As a spectrophotometer's wavelength dial turns clockwise through 300° (190 to 1,100 nm), this cam changes the stray-light filters and calls for the right lamp. We need 2,000 a year. In mm from the dial's axis, and down from the steel cam above:

- Shaft: 6.02 diameter, ending 5.9 down in a 9 mm washer.
- Drive: a 5.5 hole through the 4 mm steel cam, 18.1 out and, at 190 nm, 174.5° clockwise from the filter pin.
- Filter follower: a 3 mm steel pin, sprung inward with up to 2.7 N. Its centre must stand at 50.3, 46.8, 43.4 and 40.4, changing at 305, 380 and 680 nm, each within 25 nm.
- Lamp switch: a roller, 58° clockwise from the pin, to be pressed below 350 nm only. Its screws are 65.95 out; it trips with the cam's edge 13.7 to 15.3 from them.
- The roller runs 2.9 to 5.9 down; the pin ends 6 down.
- At 550 nm a screwdriver must reach a screw 24.2 out, 93° clockwise from the pin, from below.

Filters and lamp both follow the dial, so one disc does both jobs. It is moulded in acetal, which slides on a steel pin without grease and gives the stepped edge, hub and drive peg in one shot.

The edge has four steps, at 48.8, 45.3, 41.9 and 38.9 mm: the pin's positions less its 1.5 mm radius. Sloping runs between them spread each change over nearly 8° of dial, or up to 24 nm with the pin's own radius counted, so the pin can climb back when the dial is reversed.

The pin uses only 300° of the edge. The switch's lobe sits in the arc that is left, where the pin never comes. At 52.4 mm it stands 13.55 mm from the switch's screws, inside even the latest trip point of 13.7 mm. That leaves only 0.15 mm, and the bore's slack (0.04 mm) and 15 °C of cooling (0.09 mm) take nearly all of it, so a slightly small moulding could miss a late switch. The switch is therefore pushed toward the disc while its screws are tightened: its 2.35 mm holes on M2 screws give another 0.17 mm. Of the 0.32 mm in all, 0.19 mm is then left for a small moulding. A large one has less room: the lobe now stands 13.38 mm from the screws, the lever lies flat on its case at 13.25 mm, and 15 °C of warming takes 0.09 of the 0.13 mm between. The lobe's radius is therefore held from 0.17 mm under size to 0.03 mm over. To do without the push, the lobe would have to stand 0.32 mm higher (0.17 for a switch that sits outward, 0.13 and 0.17, less the 0.15 there is). It would then come within 13.06 mm of the screws of a switch that sits inward, whose lever already lies flat on its case at 13.25 mm.

The disc is 3 mm thick, and an 11 mm hub brings it down to the level of pin and roller. A peg, 5.2 mm at its tip, enters the steel cam by 3 mm. Its slack is worth about 1 nm each way, which a filter change can bear. The peg is cored to keep the walls even, and an 8 mm hole admits the screwdriver.

CAD program (FreeCAD, mm):

```python
"""Filter cam. One step for each band, and a lobe that trips the lamp switch.

The origin is on the dial's axis at the disc's underside, 5.9 below the steel cam, with Z up.
Seen from above at 190 nm, the filter pin stands 0.9 degrees anticlockwise from X.
"""

import math
import FreeCAD as App
import Part
from FreeCAD import Vector


def sin(angle):
    return math.sin(math.radians(angle))


def cos(angle):
    return math.cos(math.radians(angle))


def tan(angle):
    return math.tan(math.radians(angle))


def polar(radius, angle):
    return Vector(radius * cos(angle), radius * sin(angle), 0)


def bearing(line):
    return math.degrees(math.atan2(line.y, line.x))


def lifted(point, z):
    return point + Vector(0, 0, z)


def turned(point, angle):
    return App.Rotation(Vector(0, 0, 1), angle).multVec(point)


KNOB_AT = Vector(89, -68, 0)
WINDOW_AT = Vector(34, KNOB_AT.y, 0)
BEAM_Y = -92
GROOVE, SHORTEST, LONGEST, SET_TO = 1e6 / 1200, 190, 1100, 550  # nm
CROSS = Vector(100, BEAM_Y, 0)
MIRROR_OUT = 30
GRATING_OUT = 35
GRATING_AT = CROSS + Vector(-GRATING_OUT, GRATING_OUT, 0)
OFF_AXIS = math.degrees(math.atan(GRATING_OUT / (GRATING_OUT + MIRROR_OUT))) / 2
HALF_ANGLE = 45 - 2 * OFF_AXIS
TOWER_Z = 56
MODULE = 1
PINION_TEETH = 22
WHEEL_TEETH = 108
DIAL_SWEEP = 300
CENTRES = MODULE * (PINION_TEETH + WHEEL_TEETH) / 2
DIAL_AT = Vector(WINDOW_AT.x, KNOB_AT.y + math.sqrt(CENTRES**2 - (KNOB_AT.x - WINDOW_AT.x) ** 2), 0)
FLANGE_T = 2
FLOAT = 0.1
SPIGOT_BORE = 6
CAM_Z = TOWER_Z - FLANGE_T - FLOAT - 4
STEP_CAM_Z = 44
LEVER_L = 33
LEVER_START = 24
PIN_D = 3
FRAME_AT = Vector(90, -60, 0)
FRAME_FOLLOWER = polar(28, 113)
FRAME_STEP = 7.5
BANDS, LAMP_CHANGE = (305, 380, 680), 350  # nm; the filters change where both neighbours pass, clear of the usual assays
LOBE = 3.6  # its radius is held to +0.03 and -0.17, and the switch is pushed toward it while its screws are tightened
SWITCH_ANGLE = -57.5
CAM_HOLES = [Vector(-18, -2, 0), Vector(-4, 14, 0)]


def dial_angle(nm):
    return DIAL_SWEEP * (nm - SHORTEST) / (LONGEST - SHORTEST)


def grating_angle(nm):
    """From zero order: wavelength = 2 d cos(a) sin(angle)."""
    return math.degrees(math.asin(nm / (2 * GROOVE * cos(HALF_ANGLE))))


def lever_angle(nm):
    return bearing(DIAL_AT - GRATING_AT) + LEVER_START + grating_angle(nm) - grating_angle(SHORTEST)


def frame_angle(band):
    return FRAME_STEP * (band - 1.5)


def frame_pin(band):
    """The filter frame's follower, from the dial's axis."""
    return FRAME_AT + turned(FRAME_FOLLOWER, frame_angle(band)) - DIAL_AT


LOBE_R = frame_pin(0).Length - PIN_D / 2 + LOBE


def boss(centre, z, tip, d, draft=1.5):
    """A drafted boss from z to its tip, which is d across."""
    root = d + 2 * abs(tip - z) * tan(draft)
    return Part.makeCone(root / 2, d / 2, abs(tip - z), lifted(centre, z), Vector(0, 0, tip - z))


def follower(nm):
    """Where the grating lever's follower rides on the steel cam at a wavelength, in this disc's own axes."""
    return turned(GRATING_AT + polar(LEVER_L, lever_angle(nm)) - DIAL_AT, dial_angle(nm))


turns, hub = [dial_angle(nm) for nm in (SHORTEST, *BANDS, LONGEST)], CAM_Z - STEP_CAM_Z
steps = [(frame_pin(k).Length - PIN_D / 2, bearing(frame_pin(k)) + turns[k] + (3 if k else -4), bearing(frame_pin(k)) + turns[k + 1] + (-4 if k < 3 else 5)) for k in range(4)]
steps.append((LOBE_R, 360 + SWITCH_ANGLE - 1.5, 360 + SWITCH_ANGLE + dial_angle(LAMP_CHANGE) - 1.5))

edges = []
for (r, start, end), (r_next, start_next, _) in zip(steps, steps[1:] + steps[:1]):
    edges.append(Part.makeCircle(r, Vector(0, 0, 0), Vector(0, 0, 1), start, end))
    edges.append(Part.makeLine(polar(r, end), polar(r_next, start_next)))
cam = Part.Face(Part.Wire(edges)).extrude(Vector(0, 0, 3))

cam = cam.multiFuse([
    boss(Vector(0, 0, 0), 3, hub, 11),
    boss(CAM_HOLES[0], 3, hub + 3, 5.2, 1),  # the steel cam drives it by this peg
]).removeSplitter()
cam = cam.cut(boss(CAM_HOLES[0], hub + 3, 2, 2.4))
cam = cam.cut(boss(Vector(0, 0, 0), hub, 0, SPIGOT_BORE + 0.1, 0.5))
cam = cam.cut(boss(follower(SET_TO), 3, 0, 8))  # the screwdriver's way at 550 nm; the screw stands 0.5 further out than the hole's centre

result = cam
Part.show(result)
```
